A cabinet's front cover is held open by two gas springs. One end of each sits on a ball stud in the side of a folded post of 1.5 mm sheet. We need a piece between stud and post that spares the sheet and sets the ball at the right distance.

The datum is the stud's axis, 11 mm behind the post's front face. The ball's centre must lie 13 mm off the post's side; the stud's shoulder is 9 mm from that centre. Its M6 thread passes into a nut inside the post.

Room is tight: the post's front bend ends 3 mm behind the front face, and a sash guide begins 21.5 mm behind it. Along the post there is plenty.

The spring pushes with 180 N. It lies 14 degrees off the post's line with the cover shut, and about 62 degrees off it when open. Dry indoor use. Two per cabinet, so 600 a year.

Two distances fix the thickness: the ball is 13 mm from the post and the shoulder 9 mm from the ball, so 4 mm remain for the pad. It is laser cut from S235 plate and welded to the post, then powder coated with it.

Its width is 16 mm, centred on the stud. It starts where the post becomes flat and stops 2.5 mm short of the sash guide. Length is free, so the pad is 60 mm long, with 3 mm corners and a 6.5 mm hole for the M6 thread.

The spring's moment at the post is 180 x 13 = 2340 N mm. With the cover shut it acts mostly along the pad. Half goes to each side of the hole, where 9.5 mm of width is left: 1170 / (9.5 x 4² / 6) = 46 MPa. With the cover open it acts mostly across, and presses on the long edges with at most 2340 / 16 = 146 N, spread over 60 mm of sheet.

The model, in build123d:

```python
"""Strut pad."""

from build123d import *

WIDTH = 1460
SHEET, BEND = 1.5, 1.5  # casing sheet, inside radius
CORNER = SHEET + BEND
CLEAR = 5.5
POST_W = 85
INNER = WIDTH / 2 - POST_W
STRUT_X = 632
BALL_RISE = 9
STRUT_PAD = (60, 16, INNER - STRUT_X - BALL_RISE)


def holes(places, d, plane=Plane.XY, depth=2 * CORNER):
    """Round holes through the sheet that lies at the plane."""
    with Locations(plane), Locations(*places):
        Cylinder(d / 2, depth, mode=Mode.SUBTRACT)


def plate(w, h, t, r=0, opening=None, bores=(), d=CLEAR):
    with BuildPart() as flat:
        with BuildSketch():
            RectangleRounded(w, h, r) if r else Rectangle(w, h)
            if opening:
                Rectangle(*opening, mode=Mode.SUBTRACT)
        extrude(amount=t)
        if bores:
            holes(bores, d, depth=3 * t)
    return flat.part


result = plate(*STRUT_PAD, 3, bores=[(0, 0)], d=6.5)
```
